- Both sides and the rear of a condensate pan under a small air conditioner, which always stands wet.
- Datums: the step below, the pan's front face, its middle.
- Joins watertight to a floor 438 mm wide that turns up at the front, to 33 mm above the step, and ends 390 mm back, with 10 mm corner radii. Its underside is 14 mm up as far as 299 mm back, and on the step from 312 mm.
- A channel under the floor, 115 to 198 mm back, is 440 mm wide and 14 mm high.
- Hose outlet, + side, 327 mm back: 13 mm outside, 11 mm bore. It holds the water 8 mm up. If blocked, the pan must spill at the rear, 15 mm up.
- Plugged 20 mm drain: rear, at +150 mm, 15 mm up.
- The condenser blows out over the rear, from -195 to +180 mm.
- Tapping screws, 4.2 mm. Into each side: a mounting bracket's, 80 mm back and 24 mm up, and the cabinet's, 204 mm back and 23 mm up, and 355 mm back and 16 mm up. Through each side: a bulkhead's, 135 mm back and 25 mm up. Through the rear: the condenser's, at +188 mm, 17 mm up.
- The maker can draw nothing wider than 400 mm.
- Yearly need: 300.

A drawn pan is ruled out, because this one is 440 mm wide and the presses stop at 400. I bend the wall from one strip of 1 mm DC01 and weld it round the floor. The rear corners are rolled to 10 mm inside, to follow the floor's.

The lower edge is 14 mm above the step at the front, so the cross channel passes under it. Toward the rear it drops to the step, and it never lies above the floor's underside, so the seam is covered all along.

The outlet's hole is centred 8 + 11/2 = 13.5 mm up, which puts the bottom of the bore at the water level wanted.

The rim is 33 mm up. Behind the condenser it drops to 20 mm over a length of 281 mm, to free the air's way out. A notch 60 mm wide goes down to 15 mm as the overflow.

Three screw holes begin below that: the cabinet's rear one in each side at 16 - 3.2/2 = 14.4 mm, and the condenser's at 17 - 4.5/2 = 14.75 mm. With the outlet blocked, dry screws could weep there before the pan spills, so I have these three set in neutral-cure silicone, which doesn't attack the zinc: a dab in the hole and one under the head. Whoever takes one out later must clean its hole and seal it afresh.

Zinc and powder go on after welding, so that they cover the seam as well.

The model, in OpenSCAD:

```openscad
// Pan wall. The step is at z = 165 and the pan's front face at x = 25; x runs to the rear, and y = 0 is the middle.

$fn = 96;

THIN = 1.0;  // thickness of the sheet
PILOT = 3.2;
CLEAR_4 = 4.5;
STEP_Z = 165;
COOLER_FRONT = 24;
COOLER_REAR = 418;
COOLER_SIDE = 221;
CABINET_SCREWS = [[229, 188], [380, 181]];  // the rear one is set in sealant, as its hole begins below the overflow
PAN_FRONT = COOLER_FRONT + THIN;
PAN_REAR = COOLER_REAR - 2 * THIN;
PAN_SIDE = COOLER_SIDE - THIN;
PAN_Z = 179;
PAN_RIM = 198;
PAN_CORNER = 11;
PAN_KNEE_X = 256;
PAN_FALL = 4;
SUMP_X = [319, 337];
WEIR_Z = STEP_Z + 20;  // the rim drops behind the coil
WEIR_Y = [-169, 112];
WEIR_MOUTH = [-186, 138];
OVERFLOW_Y = [-41, 19];
OVERFLOW_DEPTH = 5;
DRAIN_Y = 150;
DRAIN_Z = 180;
DRAIN_HOLE = 20;
WATER_Z = 173;  // the outlet holds this
SPIGOT_X = 352;
SPIGOT_D = 13;
SPIGOT_BORE = 11;
SPIGOT_Z = WATER_Z + SPIGOT_BORE / 2;
COOLER_BRACKET_X = 105;
COOLER_BRACKET_SCREW_Z = 189;
PAN_SCREW_Z = 190;
COIL_Y = -195;
CONDENSER_LENGTH = 375;
CONDENSER_END = COIL_Y + CONDENSER_LENGTH;
CONDENSER_SCREW_Y = CONDENSER_END + 8;
CONDENSER_SCREW_Z = 182;  // set in sealant too
BULKHEAD_X = 170;
BULKHEAD_FLANGE = 20;
BULKHEAD_SCREW_X = BULKHEAD_X - BULKHEAD_FLANGE / 2;
BOTH = [-1, 1];
eps = 0.01;

// Plan of the pan, with its two rear corners rounded.
module plan(inset = 0, front = PAN_FRONT) {
    hull() {
        translate([front, -PAN_SIDE + inset])
            square([1, 2 * (PAN_SIDE - inset)]);
        for (way = BOTH)
            translate([PAN_REAR - PAN_CORNER, way * (PAN_SIDE - PAN_CORNER)])
                circle(PAN_CORNER - inset);
    }
}

module rear_hole(y, z, d, reach = 6) {
    translate([PAN_REAR, y, z])
        rotate([0, 90, 0])
            cylinder(d = d, h = 2 * reach, center = true);
}

module side_hole(way, x, z, d, reach = 6) {
    translate([x, way * PAN_SIDE, z])
        rotate([90, 0, 0])
            cylinder(d = d, h = 2 * reach, center = true);
}

// What is cut away below the wall's lower edge, which falls toward the rear.
module under_floor() {
    rotate([90, 0, 0])
        linear_extrude(2 * PAN_SIDE + 2, center = true)
            polygon([
                [PAN_FRONT - 1, STEP_Z - eps],
                [SUMP_X[1], STEP_Z - eps],
                [SUMP_X[1], STEP_Z],
                [SUMP_X[0], PAN_Z - PAN_FALL],
                [PAN_KNEE_X, PAN_Z],
                [PAN_FRONT - 1, PAN_Z]
            ]);
}

module weir() {
    translate([PAN_REAR - THIN - eps, 0, 0])
        rotate([90, 0, 90])
            linear_extrude(THIN + 2 * eps) {
                polygon([
                    [WEIR_MOUTH[0], PAN_RIM + eps],
                    [WEIR_MOUTH[0], PAN_RIM],
                    [WEIR_Y[0], WEIR_Z],
                    [WEIR_Y[1], WEIR_Z],
                    [WEIR_MOUTH[1], PAN_RIM],
                    [WEIR_MOUTH[1], PAN_RIM + eps]
                ]);
                translate([OVERFLOW_Y[0], WEIR_Z - OVERFLOW_DEPTH])
                    square([OVERFLOW_Y[1] - OVERFLOW_Y[0], 2 * OVERFLOW_DEPTH]);
            }
}

difference() {
    translate([0, 0, STEP_Z])
        linear_extrude(PAN_RIM - STEP_Z)
            difference() {
                plan();
                plan(inset = THIN, front = PAN_FRONT - 1);
            }

    under_floor();
    weir();

    rear_hole(DRAIN_Y, DRAIN_Z, DRAIN_HOLE);
    side_hole(1, SPIGOT_X, SPIGOT_Z, SPIGOT_D + 0.2);
    rear_hole(CONDENSER_SCREW_Y, CONDENSER_SCREW_Z, CLEAR_4);

    for (way = BOTH) {
        side_hole(way, BULKHEAD_SCREW_X, PAN_SCREW_Z, CLEAR_4);
        for (screw = CABINET_SCREWS)
            side_hole(way, screw[0], screw[1], PILOT);
        side_hole(way, COOLER_BRACKET_X, COOLER_BRACKET_SCREW_Z, PILOT);
    }
}
```
